- Lid on the dome of a small toy quadcopter, seen first by anyone who opens the box.
- Datum: centre of the dome's flat top, nose to -y.
- The dome's top is 32.8 mm across. It is open inside radius 14.8, apart from a hub of radius 4.3 and four spokes, 3.2 mm wide, on the diagonals. Each spoke has a 1.6 mm hole at radius 11, 2.2 mm deep and open below.
- A power button comes up through the lid at y -9: 7 mm round, with a key 4.4 mm wide that reaches 4.8 mm from the button's centre toward the nose. It moves 0.25 mm and must not rub.
- A hand leans on the lid with 50 N.
- It isn't opened again after assembly.
- 200,000 a year.

The lid only has to bridge the openings between hub, spokes and rim, at most 10.5 mm along a radius. A flat ABS disc of 1.05 mm does that, and the hand's load goes straight into the rim and spokes. It is injection moulded, with its parting line at the underside.

The disc is 32.8 mm across at its foot, to match the dome, and its upper edge is rounded by 0.8 mm.

The button's opening follows the button's outline with 0.25 mm all round, so it is 7.5 mm across with a key slot 4.9 mm wide. That leaves 2.3 mm of disc in front of the slot, most of it over the dome's rim.

Four pegs, 1.5 mm wide and 2.2 long, drop into the spokes' holes with 0.1 mm of play. They hold the disc's place and angle, which the keyed button needs, though the disc fits in four positions and has to be put on with the slot toward the nose. Solvent cement on rim and spokes then holds it for good.

Fully round pegs would be too thick for a lid that is seen first: 1.5 mm under a 1.05 mm disc, where about 0.6 mm is the limit, so they would leave four sink marks in its top. Each peg therefore has two flats that leave it 0.6 mm thick along the radius and still 1.5 mm wide across it. Each holds the disc across its own radius, and on the two diagonals the four together hold place and angle.

CAD program (FreeCAD, mm):

```python
"""Top disc."""

import math
import FreeCAD as App
import Part
from FreeCAD import Vector

FLOOR_T = 1.05
DISC_R = 16.4
DISC_PEG_R = 11
DISC_PEG_D = 1.5
DISC_PEG_L = 2.2
DISC_PEG_T = 0.6  # between the flats: thicker pegs would leave sink marks in the disc's top
BUTTON_Y, BUTTON_D, BUTTON_KEY_W, BUTTON_KEY_L, BUTTON_GAP = -9, 7, 4.4, 4.8, 0.25


def peg(d, length, lead_in=0.3, lean=0.6):
    """A straight peg with a lead-in."""
    shank = Part.makeCylinder(d / 2, length - lead_in, Vector(0, 0, lead_in - length))
    nose = Part.makeCone(d / 2 - lean * lead_in, d / 2, lead_in, Vector(0, 0, -length))
    return shank.fuse(nose)


def button_shape(grow):
    """Round, with a key toward the nose that keeps its symbol upright."""
    r = BUTTON_D / 2 + grow
    x = BUTTON_KEY_W / 2 + grow
    y = -(BUTTON_KEY_L + grow)
    corner = 0.3 + grow
    neck = -math.sqrt(r**2 - x**2)  # where the key's sides leave the circle
    mid = corner * (1 - math.sqrt(0.5))
    edges = [
        Part.Arc(Vector(x, neck), Vector(0, r), Vector(-x, neck)),
        Part.LineSegment(Vector(-x, neck), Vector(-x, y + corner)),
        Part.Arc(Vector(-x, y + corner), Vector(-x + mid, y + mid), Vector(-x + corner, y)),
        Part.LineSegment(Vector(-x + corner, y), Vector(x - corner, y)),
        Part.Arc(Vector(x - corner, y), Vector(x - mid, y + mid), Vector(x, y + corner)),
        Part.LineSegment(Vector(x, y + corner), Vector(x, neck)),
    ]
    return Part.Face(Part.Wire([e.toShape() for e in edges]))


def make_top_disc():
    """The dome's lid. Its underside is z = 0."""
    # thin along the disc's radius, full width across it
    flat_peg = peg(DISC_PEG_D, DISC_PEG_L).common(
        Part.makeBox(DISC_PEG_T, 2 * DISC_PEG_D, 2 * DISC_PEG_L,
                     Vector(-DISC_PEG_T / 2, -DISC_PEG_D, -1.5 * DISC_PEG_L))
    )
    flat_peg.translate(Vector(DISC_PEG_R, 0, 0))

    disc = Part.makeCone(DISC_R, DISC_R - 0.4, FLOOR_T)
    rim = [e for e in disc.Edges if e.BoundBox.ZMin > FLOOR_T / 2]
    disc = disc.makeFillet(0.8, rim)
    button = button_shape(BUTTON_GAP).extrude(Vector(0, 0, FLOOR_T))
    disc = disc.cut(button.translated(Vector(0, BUTTON_Y, 0)))
    pegs = [flat_peg.rotated(Vector(0, 0, 0), Vector(0, 0, 1), angle) for angle in (45, 135, 225, 315)]
    return disc.multiFuse(pegs).removeSplitter()


result = make_top_disc()
Part.show(result)
```
